Fingers, often oily, open and shut an air bleed valve with this knob, which must never come off. Heights are from the foot of the fixed boss that it turns on. The boss is 5.4 mm across, with a 7.2 mm collar from 6.9 mm to its top at 9.8 mm. A needle screwed into the boss carries the knob: its knurled head, 4.08 mm across, runs from 10.3 to 13.0 mm when shut, and rises by 1.2 mm in the two turns to fully open. The round body below reaches up to 3 mm, and an air vent in the boss between 3 and 4 mm must stay uncovered. The yearly number is 20,000.

The knob has to pass over the collar when fitted and catch under it afterwards. I turn it as a cup of 7.5 mm bore, which clears the collar by 0.15 mm all round, and then press its skirt in at two opposite places. The stakes end 6 mm apart, so each reaches 0.6 mm under the collar yet clears the boss by 0.3 mm. They are 1.2 mm high and meet the collar after exactly two turns.

Staking needs a thin, ductile skirt: 0.5 mm of C260 brass, nickel plated. The skirt is 8.5 mm across and straight for 1.7 mm, so that punches reach it from the sides under the wider grip. Its edge stands at 4.5 mm, above the vent.

The grip is 11 mm across with a straight knurl of 41 flutes for oily fingers, and carries a shallow ring groove. The needle's head presses into a 4.0 mm hole through the crown.

CAD program (FreeCAD, mm):

```python
"""Knob. z = 0 is the skirt's edge, 4.5 mm above the boss's foot when shut; the crown is up."""

import math

import FreeCAD as App
import Part
from FreeCAD import Vector

EDGE = 0.3
KNOB_D, KNOB_L, KNURL_L, SKIRT_D, SKIRT_L = 11, 8.5, 6, 8.5, 1.7
FLUTES, FLUTE_DEPTH, GROOVE_W = 41, 0.25, 0.4
STAKES_APART, STAKE_L, PUNCH_R = 6, 1.2, 1.5
KNOB_BORE = 7.5
KNOB_DEPTH = 5.8
HEAD_HOLE = 4
RIM = (SKIRT_D - KNOB_BORE) / 2

staked = True

origin, axis = Vector(0, 0, 0), Vector(0, 0, 1)

outer, skirt, knurl = KNOB_D / 2, SKIRT_D / 2, KNOB_L - KNURL_L
profile = Part.makePolygon([
    Vector(x, 0, z)
    for x, z in [
        (0, 0), (skirt, 0), (skirt, SKIRT_L), (outer, knurl), (outer, KNOB_L - EDGE), (outer - EDGE, KNOB_L),
        (0, KNOB_L), (0, 0)]
])
knob = Part.Face(profile).revolve(origin, axis, 360)
bore = Part.makeCylinder(KNOB_BORE / 2, KNOB_DEPTH)
if staked:  # two opposed punches press the skirt in under the boss's collar
    centre = Vector(STAKES_APART / 2 + RIM + PUNCH_R, 0, 0)
    stake = Part.makeCylinder(PUNCH_R + RIM, STAKE_L, centre)
    punch = Part.makeCylinder(PUNCH_R, STAKE_L, centre)
    for angle in (0, 180):
        bore = bore.cut(stake.rotated(origin, axis, angle))
        knob = knob.cut(punch.rotated(origin, axis, angle))
knob = knob.cut(bore)
knob = knob.cut(Part.makeCylinder(HEAD_HOLE / 2, KNOB_L))

# ring groove
groove_foot = Vector(0, 0, KNOB_L - KNURL_L / 2 - GROOVE_W / 2)
groove = Part.makeCylinder(outer + EDGE, GROOVE_W, groove_foot).cut(
    Part.makeCylinder(outer - EDGE, GROOVE_W, groove_foot))
knob = knob.cut(groove)

# straight knurl
flute = Part.Face(Part.makePolygon([
    Vector(outer - FLUTE_DEPTH, 0, 0),
    Vector(outer, -FLUTE_DEPTH, 0),
    Vector(outer + FLUTE_DEPTH, 0, 0),
    Vector(outer, FLUTE_DEPTH, 0),
    Vector(outer - FLUTE_DEPTH, 0, 0),
])).extrude(Vector(0, 0, KNOB_L))
grip = Part.makeCylinder(outer, KNOB_L).cut(
    [flute.rotated(origin, axis, i * 360 / FLUTES) for i in range(FLUTES)])
crests = [
    e for e in grip.Edges
    if e.BoundBox.ZLength > KNOB_L / 2
    and math.hypot(e.CenterOfMass.x, e.CenterOfMass.y) > outer - FLUTE_DEPTH / 2
]
grip = grip.makeFillet(FLUTE_DEPTH, crests)
knob = knob.common(grip)

result = knob
Part.show(result)
```
